Users of a packing robot often add a hose or cable of their own later. They want something smooth behind the lower arm to strap it to.

- Two pipe clamps for a round Ø50 are already on the arm. They are 30 mm wide and their centres are 90 mm apart, in line with the arm.
- Measured from midway between them, straps should find a place from 350 mm below to 180 mm above.
- There is room for up to 460 mm below and 230 mm above.
- Straps may pull with 100 N at the lower end, as the arm swings.
- Both ends stay open to view and get push-in plugs.
- Dust, splashes and some knocks are normal.
- 400 robots a year, one on each.

The clamps ask for a round Ø50, and the job asks for nothing else along its length. Standard steel tube, sawn to length and powder coated, does it with a single cut.

I make it 625 mm long, with 420 below the middle of the clamps and 205 above. That covers the wanted strap places with some tube left beyond the last strap.

The wall is 2 mm. At the lower end 100 N act 360 mm from the edge of the clamp, so the moment is 36 Nm. On a section of 3,480 mm³ that is 10 MPa, and the tube itself bends by less than 0.1 mm. The tube weighs 1.5 kg. Having no holes or welds, it can be shifted or turned in its clamps and offers no edge to chafe a hose.

CAD program (OpenSCAD, mm):

```openscad
// Guide tube.

$fn = 96;

eps = 0.01;

guide_tube_d = 50;
guide_tube_wall = 2;
guide_tube_z = [-420, 205];

module tube(bore_d, d, z0, z1) {
    translate([0, 0, z0])
        difference() {
            cylinder(d = d, h = z1 - z0);
            translate([0, 0, -eps])
                cylinder(d = bore_d, h = z1 - z0 + 2 * eps);
        }
}

tube(guide_tube_d - 2 * guide_tube_wall, guide_tube_d, guide_tube_z[0], guide_tube_z[1]);
```
